This frame braces a band tensioning tool against the band's buckle (3 mm thick or more) and carries 10.7 kN between buckle and screw, outdoors; 5,000 are needed a year. Measured from where the screw's axis X (rearward) crosses the cutter's axis Y, band 25.4 x 0.76 mm enters from the -Y side to Y = 11 and climbs at up to 20° behind the cutter, a 14.44 mm bar that ends at Y = 48 and whose 8 mm lever, at Y = 34, must stop after swinging from 62° to 132° above +X. A 42 mm long block slides between X = 12 and 142, guided by its groove, 19.3 mm wide with its floor at Y = 24.4; the 12.7 mm screw leaves through a 28.5 mm thrust bearing seated at X = 170, and a 4 mm punch must pass along Y at X = 30, 4.5 mm below the screw.

The band comes in from -Y, so all the metal joining nose and boss has to lie on the other side. One rail, 22 mm deep and 19 mm thick, does it, and the 10.7 kN then bends it at a lever of about 35.5 mm: 380 Nm.

The punch needs a notch that leaves 12 mm of the rail's thickness. Bending there is about 500 MPa, with an estimated local peak of 915 MPa, so I use 42CrMo4 hardened to about 1,130 MPa yield. The margin is thin and needs a proof test.

Drop forging suits the shape. It parts in the band's plane, with 7° of draft, 10° on the rail. The 2 mm nose slot, the flared exit, the notch and the lever's window are milled. The window's front end leans with the lever, so that it stops it along a line. The cutter's 14.5 mm bore is ground after hardening, because its edge is half of the shear. The boss is bored 13.5 mm, which lets the screw tilt as the rail bows.

CAD program (CadQuery, mm):

```python
"""Frame."""

from math import cos, degrees, radians, sin
import cadquery as cq

DRAFT, STOCK, EDGE_R = 7, 1.5, 2
TIP_X, TIP_H, WEDGE_L, WEDGE_SLOPE = -31, 3.9, 17, 24
LIP_X, LIP_H = -21.5, 5.5  # the milled lips that go against the buckle
NOSE_Y, WEDGE_Y, BARREL_Y, BARREL_R = -22, 19, 48, 12
WEB, WEB_H = [(-30, 14), (0, 14), (0, 45), (-18, 45)], 4.5
RAIL_IN, RAIL_H, RAIL_DRAFT, RAIL_R = 25, 19, 10, 2.5
RAIL_OUT, RAIL_BEVEL, RAIL_BACK_R, NECK_R = 47, (9, 4), 4, 5
NOTCH_X, NOTCH_Z, NOTCH_R = 30, -2.5, 10  # a 4 mm punch passes here to drive out the pivot pin
ARM_X0, ARM_X1, ARM_R0, ARM_R1 = 143.5, 167, 6, 32
BOSS_X0, BOSS_X1, BOSS_D, BOSS_BORE = 142, 170, 26, 13.5
BOSS_MOUTH = 15  # leads the screw in
CUTTER_BORE, BORE_MOUTH = 14.5, 19
BAND_Y = 11  # floor of the nose's slit, for band 25.4 wide
SLIT, EXIT_H = 2, 4
EXIT_AT, EXIT_R = (18, -5.5), 20  # the exit slot's round floor
FLARE_X, FLARE_SLOPE, FLARE_AT, FLARE_R = 10, 20, (7, 7), 8  # the exit's roof slopes up where the band climbs to the jaw
LEVER_Y, WINDOW_W, WINDOW_X = 34, 8.4, 6
WINDOW_Z, CUTTER_SWING = 1.5, 70
ROD_D = 8
LEVER_RISE = 62


def side(y):
    """The X-Z plane at y; its normal points to the tool's open side."""
    return cq.Workplane("XZ", origin=(0, y, 0))


def nearest(shapes, *point):
    vertex = cq.Vertex.makeVertex(*point)
    return min(shapes, key=lambda shape: shape.distance(vertex))


def faces_at(part, edge):
    """The part's faces that meet at the edge."""
    return [face for face in part.faces().vals() if any(edge.isSame(other) for other in face.Edges())]


def creases(part):
    """The edges above the parting at which a forging's faces meet at an angle."""
    def angle(edge):
        normals = [face.normalAt(edge.positionAt(0.5)) for face in faces_at(part, edge)]
        return degrees(normals[0].getAngle(normals[-1]))
    return [edge for edge in part.edges().vals() if edge.Center().z > 0.1 and angle(edge) > 2]


def frame_forging():
    """Parted in the band's plane, with stock on the bearing face."""
    middle, end = radians(90 + WEDGE_SLOPE) / 2, radians(90 + WEDGE_SLOPE)
    nose = (
        side(NOSE_Y)
        .moveTo(BARREL_R, 0)
        .threePointArc(
            (BARREL_R * cos(middle), BARREL_R * sin(middle)),
            (BARREL_R * cos(end), BARREL_R * sin(end)),
        )
        .polarLine(WEDGE_L, 180 + WEDGE_SLOPE)
        .lineTo(TIP_X, TIP_H)
        .lineTo(TIP_X, 0)
        .close()
        .extrude(NOSE_Y - WEDGE_Y)
        .edges("|Y").edges(">>Z[-2]").fillet(3)
    )
    nose = nose.intersect(
        cq.Workplane(origin=(0, (NOSE_Y + WEDGE_Y) / 2, 0))
        .placeSketch(cq.Sketch().rect(-2 * TIP_X, WEDGE_Y - NOSE_Y).vertices().fillet(3))
        .extrude(BARREL_R + 1, taper=DRAFT)
    )
    nose = nose.newObject(creases(nose)).fillet(EDGE_R)

    barrel = (
        side(0)
        .circle(BARREL_R)
        .extrude(-BARREL_Y)
        .intersect(cq.Workplane().rect(3 * BARREL_R, 2 * BARREL_Y).extrude(BARREL_R + 1, taper=DRAFT))
        .edges("%ELLIPSE").fillet(EDGE_R)
    )

    plan = (
        cq.Sketch()
        .polygon([*WEB, WEB[0]])
        .vertices(cq.NearestToPointSelector((*WEB[-1], 0))).fillet(8)
    )
    web = (
        cq.Workplane()
        .placeSketch(plan)
        .extrude(WEB_H, taper=DRAFT)
        .faces(">Z").edges().fillet(EDGE_R)
    )

    plan = (
        cq.Sketch()
        .polygon([
            (0, RAIL_IN), (ARM_X0, RAIL_IN), (ARM_X0, 0), (ARM_X1, 0),
            (ARM_X1, RAIL_OUT), (0, RAIL_OUT), (0, RAIL_IN),
        ])
        .vertices(cq.NearestToPointSelector((ARM_X0, RAIL_IN, 0))).fillet(ARM_R0)
        .reset()
        .vertices(cq.NearestToPointSelector((ARM_X1, RAIL_OUT, 0))).fillet(ARM_R1)
    )
    rail = cq.Workplane().placeSketch(plan).extrude(RAIL_H / 2, taper=RAIL_DRAFT)
    top = rail.faces(">Z").val()
    edge = nearest(top.Edges(), ARM_X0 / 2, RAIL_OUT, RAIL_H / 2)
    # chamfer measures its first length on the edge's first face; the long one lies on top
    bevel = RAIL_BEVEL if faces_at(rail, edge)[0].isSame(top) else RAIL_BEVEL[::-1]
    rail = rail.newObject([edge]).chamfer(*bevel)
    rail = (
        rail.edges("|X")
        .filter(lambda e: e.Center().z > 0.1 and e.Center().y > RAIL_IN)
        .sort(lambda e: e.Center().y)[1:]
        .fillet(RAIL_BACK_R)
    )
    inner = nearest(rail.edges("|X").vals(), ARM_X0 / 2, RAIL_IN, RAIL_H / 2)
    rail = rail.newObject([inner]).fillet(RAIL_R)

    boss_l = BOSS_X1 + STOCK + 1 - BOSS_X0
    boss = (
        cq.Workplane("YZ", origin=(BOSS_X0, 0, 0))
        .circle(BOSS_D / 2)
        .extrude(2 * BOSS_D)
        .intersect(
            cq.Workplane(origin=(BOSS_X0 + boss_l / 2, 0, 0))
            .rect(boss_l, 2 * BOSS_D)
            .extrude(BOSS_D / 2 + 1, taper=DRAFT)
        )
        .edges("%ELLIPSE").fillet(EDGE_R)
    )

    frame = cq.Workplane(obj=nose.val().fuse(barrel.val(), web.val(), rail.val(), boss.val()).clean())
    for x, radius in ((-BARREL_R, EDGE_R), (BARREL_R, NECK_R)):
        frame = frame.newObject([nearest(creases(frame), x, LEVER_Y, RAIL_H / 2)]).fillet(radius)
    return frame.mirror("XY", union=True)


def window_front(z):
    """Centre of the window's front end, which leans as the lever does at the end of its swing and stops it along a line."""
    stop = radians(LEVER_RISE + CUTTER_SWING)
    return (z * cos(stop) - ROD_D / 2) / sin(stop) + WINDOW_W / 2


bearing_face = cq.Workplane("YZ", origin=(BOSS_X1, 0, 0))
frame = frame_forging().cut(bearing_face.rect(2 * BOSS_D, 2 * BOSS_D).extrude(BOSS_D))
frame = frame.copyWorkplane(bearing_face).cskHole(
    BOSS_BORE, BOSS_MOUTH, 90, depth=BOSS_X1 - BOSS_X0 + 1
)
frame = frame.copyWorkplane(side(NOSE_Y)).cskHole(CUTTER_BORE, BORE_MOUTH, 90)

slit = cq.Workplane(origin=(TIP_X - 1, NOSE_Y - 1, 0)).box(
    BARREL_R - TIP_X + 1, BAND_Y - NOSE_Y + 1, SLIT, centered=(False, False, True)
)
exit_slot = (
    cq.Workplane(origin=(EXIT_AT[0], NOSE_Y, 0))
    .slot2D(2 * (EXIT_AT[1] - NOSE_Y + EXIT_R), 2 * EXIT_R, 90)
    .extrude(EXIT_H / 2, both=True)
)
flare = (
    cq.Workplane(cq.Plane(cq.Location((FLARE_X, 0, EXIT_H / 2), (0, -FLARE_SLOPE, 0))))
    .center(FLARE_AT[0], NOSE_Y)
    .slot2D(2 * (FLARE_AT[1] - NOSE_Y + FLARE_R), 2 * FLARE_R, 90)
    .extrude(-SLIT)
)
notch = side(0).center(NOTCH_X, NOTCH_Z - NOTCH_R).circle(NOTCH_R).extrude(-BARREL_Y)
frame = frame.cut(slit).cut(exit_slot).cut(flare).cut(notch)

for z in (LIP_H, -LIP_H):
    frame = frame.cut(
        cq.Workplane(origin=(LIP_X + TIP_X / 2, 0, z)).box(-TIP_X, 2 * BARREL_Y, LIP_H)
    )

window = cq.Workplane()
for z in (WINDOW_Z, BARREL_R + 1):
    front = window_front(z)
    window = window.copyWorkplane(
        cq.Workplane(origin=((front + WINDOW_X) / 2, LEVER_Y, z))
    ).slot2D(WINDOW_X - front + WINDOW_W, WINDOW_W)
frame = frame.cut(window.loft(ruled=True))

result = frame
```
